A printer's hot end hangs by a groove round its top. A fixed jaw holds one half of the groove; design the loose piece that closes the other half, so that the hot end can be slid out sideways.

- Groove: 12 mm diameter, 6.1 mm high, between 16 mm collars.
- The jaw's face lies 0.5 mm beyond the groove's axis, on the far side from this piece. It has two M3 threads, 8 mm deep, 9 mm each side of the axis at mid-height.
- The piece lies in a notch 25 mm wide in the jaw, open on the side where the hot end slides out.
- It must grip firmly even when the groove is slightly undersize.
- In a crash the nozzle, 62 mm below, takes 35 N sideways.
- Temperature here: up to 50 °C.

Twenty a year.

To grip an undersize groove, the cap must never bottom on the jaw. It stops 0.5 mm short of the axis, and with the jaw's own 0.5 mm that leaves a 1 mm gap for the screws to close.

The cap is milled from flat aluminium bar: 9 mm deep, 24 mm wide to drop into the 25 mm notch, and 6 mm high to enter the 6.1 mm groove. A 6 mm radius hollow fits the groove's floor. Behind it 3.5 mm of metal remain. A crash tilts the hot end with 35 × 62 = 2,170 N·mm, so its collars, bearing about 14 mm apart across the groove, press on the cap with some 155 N. On the 18 mm between the screws that bends it with about 33 MPa (F·L/4 over b·h²/6).

Two 3.2 mm holes, 9 mm each side, let M3 × 16 screws pass. They reach 6 mm into the jaw with the gap open. A plastic cap would creep under a steady clamp in the warmth, and the hot end would work loose.

The part in CadQuery (millimetres):

```python
"""Jaw cap. Two screws draw it on the groove, with a gap left to the jaw."""

import cadquery as cq

JAW_T, JAW_GAP, CAP_L, CAP_W, CAP_SCREW_Y = 6, 1, 9, 24, 9
GROOVE_D = 12
SIDES = (-1, 1)

CAP_X = -JAW_GAP / 2 - CAP_L

groove = cq.Workplane("XY").circle(GROOVE_D / 2).extrude(JAW_T)

cap_holes = (
    cq.Workplane("YZ", origin=(CAP_X, 0, JAW_T / 2))
    .pushPoints([(s * CAP_SCREW_Y, 0) for s in SIDES])
    .circle(3.2 / 2)
    .extrude(CAP_L + 1)
)

result = (
    cq.Workplane("XY")
    .moveTo(CAP_X + CAP_L / 2, 0)
    .rect(CAP_L, CAP_W)
    .extrude(JAW_T)
    .cut(groove)
    .cut(cap_holes)
)
```
